- Screws onto the bottom outlet of a drone's spray tank and carries the suction hose's elbow.
- Datum: neck axis, measured from the neck's rim.
- Neck: 32 mm across, 16 mm long, 21 mm bore. Its single coarse thread has a 4 mm pitch, stands 1.5 mm proud, starts 10 mm back from the rim and runs 1.25 turns toward it, to 5 mm from the rim.
- Between rim and cap lies a flat gasket, 34 mm across and 2 mm thick, to be squeezed to 1.65 mm.
- Elbow: M10 x 1 stud, 8 mm long, with a face seal 15 mm across.
- Pressure: about 0.2 m of liquid, and light suction.
- Taken off by wet hands to clean the strainer.
- Farm chemicals, 0 to 40 °C; 2,000 a year.

Pressure is only about 0.02 bar, so chemicals and handling decide. Polypropylene resists the liquid and moulds cheaply. For 2,000 a year I avoid an unscrewing core: the cap is moulded on a plain one, and both threads are cut afterwards.

The bore is 33 mm, which leaves 0.5 mm of play on each side of the neck, and the groove reaches 36 mm. That looseness suits a coarse moulded thread, since the gasket does the sealing. The bore is 13 mm deep, and above the thread it widens to clear the 34 mm gasket.

The end wall is 4 mm thick. A boss 17 mm across adds another 4 mm, so the elbow's 8 mm stud has thread over its full length and its seal a flat face.

Twelve ribs round the outside, 42 mm across their crests, give wet fingers a grip.

The part in CadQuery (millimetres):

```python
"""Outlet cap. z = 0 is its open mouth, and z runs toward the elbow, which is down on the drone; the neck's rim lies at z = 11.35."""

import math
import cadquery as cq

DRAFT = 1
THREAD_PLAY = 0.5
THREAD_TIP, THREAD_GAP, THREAD_PHASE = 0.2, 0.4, 45  # the neck's crest and the cap's root in pitches; bearing of the start
RELIEF_BEVEL = 1.5  # a cap's thread runs out blunt, not as a foil
GASKET_SET = 1.65
OUTLET_D = 32
OUTLET_PITCH, OUTLET_RIDGE, OUTLET_TURNS = 4, 1.5, 1.25
OUTLET_THREAD = (OUTLET_PITCH, OUTLET_RIDGE, OUTLET_TURNS)
OUTLET_CAP_D, OUTLET_CAP_H, OUTLET_CAP_T, ELBOW_THREAD, ELBOW_STUD = 42, 17, 4, 10, 8
ELBOW_SEAT = OUTLET_CAP_H - OUTLET_CAP_T + ELBOW_STUD


def tan(degrees):
    return math.tan(math.radians(degrees))


def turned(profile):
    """A solid of revolution from (radius, height) points."""
    return cq.Workplane("XZ").polyline(profile).close().revolve(360, (0, 0, 0), (0, 1, 0))


def peg(diameter, start, end, draft=DRAFT):
    """A drafted round boss or core along z, which narrows from start to end."""
    return turned([(0, start), (diameter / 2, start), (diameter / 2 - abs(end - start) * tan(draft), end), (0, end)])


def helix(root, crest, tip, start, pitch, turns=1):
    """A right-hand 60 degree thread or groove, from a wall of radius root to a tip of that width."""
    sunk = root + math.copysign(0.3, root - crest)
    foot = tip / 2 + abs(crest - sunk) * tan(30)
    path = cq.Wire.makeHelix(pitch, pitch * turns, root, cq.Vector(0, 0, start))
    return (
        cq.Workplane("XZ")
        .polyline([(sunk, start - foot), (crest, start - tip / 2), (crest, start + tip / 2), (sunk, start + foot)])
        .close()
        .sweep(path, isFrenet=True)
        .rotate((0, 0, 0), (0, 0, 1), THREAD_PHASE)
    )


def thread_start(pitch, turns):
    """How far under a neck's rim its thread begins."""
    return pitch * (turns + 1.25)


def cap_groove_start(rim, pitch, turns):
    """The middle of a cap's groove, from its mouth, when its flank bears under the neck's thread."""
    return rim - thread_start(pitch, turns) + (THREAD_GAP - THREAD_TIP) * pitch / 2 + THREAD_PLAY * tan(30) - 0.03


def cap_bore(neck, depth, gasket, pitch, height, turns, moulded):
    """What a screw cap loses inside: the bore with lead-in and relief, and each turn of the groove."""
    # The thread is chased, not unscrewed from its core
    crest = neck / 2 + THREAD_PLAY
    if moulded:
        return [peg(2 * crest - 0.4, 0, depth)]
    root, relief, start = crest + height, depth - pitch - 1, cap_groove_start(depth - gasket, pitch, turns) % pitch
    clear = root + 0.1
    bore = turned([(0, 0), (clear, 0), (crest, clear - crest), (crest, relief - RELIEF_BEVEL), (clear, relief), (clear, depth), (0, depth)])
    return [bore, *[helix(crest, root, THREAD_GAP * pitch, z, pitch, min(1, (relief - z) / pitch + 0.45))
                    for z in (start + k * pitch for k in range(-2, 3)) if -1.4 * pitch < z < relief + 0.4 * pitch]]


moulded = False

rib = peg(3.2, 0, OUTLET_CAP_H - 1).val()
ribs = (
    cq.Workplane("XY")
    .polarArray(OUTLET_CAP_D / 2 - 1.6, 0, 360, 12)
    .eachpoint(lambda loc: rib.moved(loc))
)
cap = peg(OUTLET_CAP_D - 2, 0, OUTLET_CAP_H).union(ribs).union(peg(17, OUTLET_CAP_H, ELBOW_SEAT))
for cut in cap_bore(OUTLET_D, OUTLET_CAP_H - OUTLET_CAP_T, GASKET_SET, *OUTLET_THREAD, moulded):
    cap = cap.cut(cut)
if moulded:
    cap = cap.cut(peg(ELBOW_THREAD - 1.5, ELBOW_SEAT - ELBOW_STUD, ELBOW_SEAT))
else:
    cap = cap.faces(">Z").workplane().hole(ELBOW_THREAD)  # M10 x 1 for the push-in elbow

result = cap
```
